- Holds a scanning lidar level above a delivery robot's upper chassis plate, so that its turret looks out over the deck.
- Datum: the plate's top face, under the lidar's axis; x across, y to the rear.
- Lidar: 50 mm across, 140 g, underside 42 mm up. Four M3 threads, 8 deep, at x ±15, y ±10. Its lead leaves downward in the middle.
- Plate: four M4 nuts at x ±15, y ±34.
- Neighbours: screw wells leave 60 mm free across x; another bracket begins 41 mm ahead, a cable grommet 49 mm behind.
- Loads: jolts from door strips, with the lidar's small weight. Dry, indoors.
- 3,000 a year; no tool of its own is wanted.

A light sensor has to stand 42 mm above a plate, and no tool may be spent on it. A hat section of 1.9 mm galvanised sheet, cut by laser and folded four times, does that.

It is 50 mm wide, as wide as the lidar, and so stays 5 mm clear of the screw wells on each side. The uprights stand 44 mm apart inside, which leaves the four M3 screws open from below. The lidar is therefore screwed on first, and the pair then goes onto the plate.

The feet end 40 mm from the middle, just short of the bracket ahead. Their M4 screws stand far enough out that the 7.6 mm heads clear the bends by about 4 mm. A 14 mm hole in the middle lets the lead down. The zinc coat is already on the sheet, so there is no painting.

The model, in build123d:

```python
"""Lidar bracket."""

from math import atan2, cos, sin
from build123d import *

SIDES = (1, -1)  # the sheet's two faces, either side of its middle line
CLEAR = {3: 3.4, 4: 4.5, 5: 5.5, 6: 6.6}  # ISO 273, medium
LEDGE_Z = 152
LIDAR_Z = 194
SHEET_T = 1.9
LIDAR_SCREW_X, LIDAR_SCREW_Y, LIDAR_FOOT_Y, LIDAR_BRACKET_W = 15, 10, 34, 50


def rounded(corners, plane=Plane.XY):
    """A face through corners (a, b) or (a, b, radius)."""
    with BuildSketch(plane) as outline:
        with BuildLine():
            Polyline([c[:2] for c in corners], close=True)
        make_face()
        for a, b, *radius in corners:
            if any(radius):
                fillet(outline.vertices().sort_by_distance((a, b, 0))[0], radius[0])
    return outline.sketch.face()


def across(corners, width=600):
    """A side view, (y, z, radius), drawn out along x."""
    with BuildPart() as body:
        extrude(rounded(corners, Plane.YZ), width / 2, both=True)
    return body.part


def folded(path, thickness, width):
    """Sheet along a middle line of (y, z), bent at an inside radius of one thickness."""
    ways = [atan2(b[1] - a[1], b[0] - a[0]) for a, b in zip(path, path[1:])]
    outline = []
    for side in SIDES:
        flank = []
        for (y, z), before, after in zip(path, ways[:1] + ways, ways + ways[-1:]):
            turn = atan2(sin(after - before), cos(after - before))
            out, way = side * thickness / 2 / cos(turn / 2), before + turn / 2
            flank.append((y - out * sin(way), z + out * cos(way), turn and thickness * (1 if turn * side > 0 else 2)))
        outline += flank[::side]
    return across(outline, width)


def hat_path(half, high, foot):
    """Middle line of a hat section that stands on z = 0: half its inside width, its outside height, and where its feet end."""
    side = [(half + SHEET_T / 2, high - SHEET_T / 2), (half + SHEET_T / 2, SHEET_T / 2), (foot, SHEET_T / 2)]
    return [(-y, z) for y, z in side[::-1]] + side


def lidar_bracket_path():
    return hat_path(LIDAR_FOOT_Y - 12, LIDAR_Z - LEDGE_Z, LIDAR_FOOT_Y + 6)


with BuildPart() as bracket:
    add(folded(lidar_bracket_path(), SHEET_T, LIDAR_BRACKET_W))
    with GridLocations(2 * LIDAR_SCREW_X, 2 * LIDAR_FOOT_Y, 2, 2):
        Hole(CLEAR[4] / 2)
    with GridLocations(2 * LIDAR_SCREW_X, 2 * LIDAR_SCREW_Y, 2, 2):
        Hole(CLEAR[3] / 2)
    Hole(7)  # cable way

result = bracket.part
```
